The cable elbow on top of our servo motor has a sloping face with an access window, and I need its cover. Take the middle of that face as origin, x up the slope, z off the face.

The face is 53 mm long and about 55 mm wide; the window is about 40 x 36 mm. Two M3 threads, 7 mm deep, lie at y ±22.8. A 1 mm rubber gasket goes between and should be squeezed to 0.8 mm, however hard a dealer tightens the screws. Inside, the 6 mm earth lead bows out to z 6 near x -5, so leave it room. Nothing may stand higher than z 22. The joint is IP65, sees coolant, and is opened when a contact is changed. 2,000 a year.

A flat plate would press on the earth lead, so the cover is a hollow hood. It is pressure die cast in A380 and needs no machining: the gasket takes up the cast face, and the screw holes are cored.

The rim is 51 x 55 mm and 3 mm thick, with cut corners. From it the hood tapers to a top of 11 x 37 mm, 17 mm above the rim's underside, or 17.8 mm off the face. The hollow is 14.5 mm deep at the middle, more than twice what the lead needs, and its sloping walls let the core pull straight out.

Round each screw hole a boss of 5.8 mm diameter stands 0.8 mm below the rim. It lands on the elbow metal to metal and so sets the gasket's squeeze, whatever the torque. The two screws lie outside the hood, where a key reaches them.

CAD program (CadQuery, mm):

```python
"""Elbow lid. Here z = 0 is the rim's underside, 0.8 mm above the elbow's face."""

from math import radians, tan
import cadquery as cq

CLEAR = {2.5: 2.9, 3: 3.4, 4: 4.5, 5: 5.5, 8: 9}
GASKET = 0.8
LID_WALL = 2.5
HOOD_L, HOOD_W, HOOD_T, HOOD_CORNER, HOOD_SCREW_Y = 51, 55, 3, 5, 22.8
HOOD_BASE, HOOD_TOP, HOOD_H = (45, 38.5), (11, 37), 17
HOOD_BOSS_D = 5.8


def slant(depth, angle):
    """What a draft of that angle comes to over a depth."""
    return depth * tan(radians(angle))


HOOD_SCREWS = [(0, -HOOD_SCREW_Y), (0, HOOD_SCREW_Y)]


def at_screws(shape):
    return cq.Workplane("XY").pushPoints(HOOD_SCREWS).eachpoint(lambda loc: shape.moved(loc))


def cored_hole(d, height):
    """A hole that a tapered pin of the die leaves, up from each screw's place."""
    return at_screws(cq.Solid.makeCone(d / 2, d / 2 + slant(height, 3), height))


def hood_outline():
    x, y = HOOD_L / 2, HOOD_W / 2
    points = [
        (x, y - HOOD_CORNER), (x - HOOD_CORNER, y), (HOOD_CORNER - x, y), (-x, y - HOOD_CORNER),
        (-x, HOOD_CORNER - y), (HOOD_CORNER - x, -y), (x - HOOD_CORNER, -y), (x, HOOD_CORNER - y),
    ]
    return cq.Sketch().polygon([*points, points[0]]).vertices().fillet(2)


def hood_level(length, width, z):
    return cq.Sketch().rect(length, width).vertices().fillet(2).moved(cq.Location(cq.Vector(0, 0, z)))


HOOD_MOUTH = (HOOD_BASE[0] - 5.5, HOOD_BASE[1] - 2 * LID_WALL + 0.3)


def hood_core():
    """The hollow of the elbow's lid."""
    return (
        cq.Workplane("XY")
        .placeSketch(
            hood_level(*HOOD_MOUTH, 0),
            hood_level(HOOD_MOUTH[0] - 0.4, HOOD_MOUTH[1] - 0.4, LID_WALL),
            hood_level(HOOD_TOP[0] - 1.5, HOOD_TOP[1] - 2 * LID_WALL, HOOD_H - LID_WALL),
        )
        .loft(ruled=True)
    )


hood = (
    cq.Workplane("XY")
    .placeSketch(hood_level(*HOOD_BASE, HOOD_T), hood_level(*HOOD_TOP, HOOD_H))
    .loft(ruled=True)
)

# bosses that stand on the elbow, and set the gasket's squeeze
down = cq.Vector(0, 0, -1)
bosses = at_screws(
    cq.Solid.makeCone(HOOD_BOSS_D / 2, HOOD_BOSS_D / 2 - slant(GASKET, 5), GASKET, dir=down)
)
boss_bores = at_screws(
    cq.Solid.makeCone(CLEAR[3] / 2, CLEAR[3] / 2 + slant(GASKET, 5), GASKET, dir=down)
)

result = (
    cq.Workplane("XY")
    .placeSketch(hood_outline())
    .extrude(HOOD_T, taper=3)
    .union(hood)
    .faces(">Z")
    .edges()
    .fillet(1)
    .cut(hood_core())
    .union(bosses)
    .cut(cored_hole(CLEAR[3], HOOD_T))
    .cut(boss_bores)
)
```
